Crews read a drone controller's state from a lamp at its end. Design the translucent cover over it.

- Datum: centre of the lamp's window, on a flat face of the case. The window is 6 mm along x and 29.6 mm along y. The LEDs' board lies 4.9 mm below the face.
- Round the window lies a seal of 12.4 x 36 mm, which stands 0.2 mm proud and must be pressed flush.
- Threads for two M2.5 x 12 cap screws are at x 3.5, y ±20.5, 7 mm deep.
- Free room: x -11 to 8.4, y ±27.
- The light must be visible from the end and from the side.
- The cover stands at an outer corner of the aircraft, and gets knocks, sun and pressure washing, at -40 to 65 C.
- Yearly need: 1,000.

Knocks at -40 C rule out brittle clear plastics, so the lens is injection moulded in polycarbonate. The grade is UV-stabilised, as plain polycarbonate yellows and turns brittle in the sun. It is also milky, to scatter the light: the LEDs lie below the case's face, and through a clear lens they would hardly show from the end.

It stands 10 mm above the case, so that light leaves through its end and sides as well as its top. In plan it is 14.7 x 50 mm, which covers the seal and both screws. The top edge is rounded by 1 mm, and the rear corners are cut off.

A hollow 7.5 mm deep lies over the window and leaves a 2.5 mm roof. It is 8.6 x 32.6 mm at the case, smaller than the seal, so a land all round presses on the rubber. A pocket beside each screw avoids a thick lump there, which would sink in moulding.

The screw heads sit in wells, 6.5 mm above the case. That leaves 5.5 mm of each screw for its thread. The outside leans 2 degrees and the hollows 1 degree, for release from the mould.

CAD program (build123d, mm):

```python
"""Lamp lens. The brief's datum lies at x 69, y 0, z 16; z points out of the case."""

import math
from build123d import *

CLEAR = {2.5: 2.9, 3: 3.4, 4: 4.5, 5: 5.5, 6: 6.6, 8: 9}
CASE_TOP = 16
DRAFT = 1.5
LENS_X, LENS_HALF, LENS_H, LENS_CUT, LENS_SCREWS, LENS_SCREW_SEAT = (62.5, 77.2), 25, 10, 4, [(72.5, -20.5), (72.5, 20.5)], 22.5
LAMP_X = 69
LAMP_WINDOW = (6, 29.6)
LENS_WALL, LENS_POCKET = 2.5, [(64.6, 18.2), (69, 18.2), (69, 23), (67.3, 23), (64.6, 20.3)]
UP, DOWN = (Align.CENTER, Align.CENTER, Align.MIN), (Align.CENTER, Align.CENTER, Align.MAX)


def both_sides(half):
    """A closed outline from its half at +y."""
    return half + [(x, -y) for x, y in half[::-1]]


def four_ways(quarter):
    """A closed outline from its first quarter, listed anticlockwise."""
    top = quarter + [(-x, y) for x, y in quarter[::-1]]
    return top + [(-x, -y) for x, y in top]


def outline(points, radius=0):
    """A face through the points, with round corners if a radius is given."""
    area = sum(a[0] * b[1] - b[0] * a[1] for a, b in zip(points, points[1:] + points[:1]))
    face = Face(Wire.make_polygon(points if area > 0 else points[::-1]))
    return face.fillet_2d(radius, face.vertices()) if radius else face


def at_height(points, z):
    return Locations([(x, y, z) for x, y in points])


def grown(points, by):
    """The outline moved out by that much, with its corners kept sharp."""
    normals = [Vector(b[1] - a[1], a[0] - b[0]).normalized() for a, b in zip(points, points[1:] + points[:1])]
    way = by * math.copysign(1, sum(a[0] * b[1] - b[0] * a[1] for a, b in zip(points, points[1:] + points[:1])))
    moves = [(m + n) * (way / (1 + m.dot(n))) for m, n in zip(normals[-1:] + normals, normals)]
    return [(x + v.X, y + v.Y) for (x, y), v in zip(points, moves)]


def drafted(points, z0, z1, draft=DRAFT, radius=0):
    """A body that has this outline at z0 and narrows toward z1."""
    lean = abs(z1 - z0) * math.tan(math.radians(draft))
    return Solid.make_loft([Pos(0, 0, z) * outline(grown(points, -by), radius).outer_wire() for z, by in ((z0, 0), (z1, lean))], ruled=True)


def box_points(length, width, x=0):
    return [(x + u, v) for u, v in four_ways([(length / 2, width / 2)])]


def lens_plan():
    (rear, front), cut = LENS_X, LENS_CUT
    return both_sides([(front, LENS_HALF - 1.5), (front - 1.5, LENS_HALF), (rear + cut, LENS_HALF), (rear, LENS_HALF - cut)])


def lens_hollow():
    """The room over the lamp, and a pocket beside each screw."""
    ends = [[(x, s * y) for x, y in LENS_POCKET] for s in (1, -1)]
    return [drafted(points, CASE_TOP, CASE_TOP + LENS_H - LENS_WALL, 1, 0.8) for points in (box_points(LAMP_WINDOW[0] + 2.6, LAMP_WINDOW[1] + 3, LAMP_X + 0.6), *ends)]


with BuildPart() as lens:
    add(drafted(lens_plan(), CASE_TOP, CASE_TOP + LENS_H, 2, 2))
    fillet(lens.edges().group_by(Axis.Z)[-1], 1)
    add(lens_hollow(), mode=Mode.SUBTRACT)
    with at_height(LENS_SCREWS, LENS_SCREW_SEAT):
        Cone(2.5, 2.7, LENS_H, align=UP, mode=Mode.SUBTRACT)
        Cone(CLEAR[2.5] / 2, CLEAR[2.5] / 2 + 0.1, LENS_SCREW_SEAT - CASE_TOP, align=DOWN, mode=Mode.SUBTRACT)

result = lens.part
```
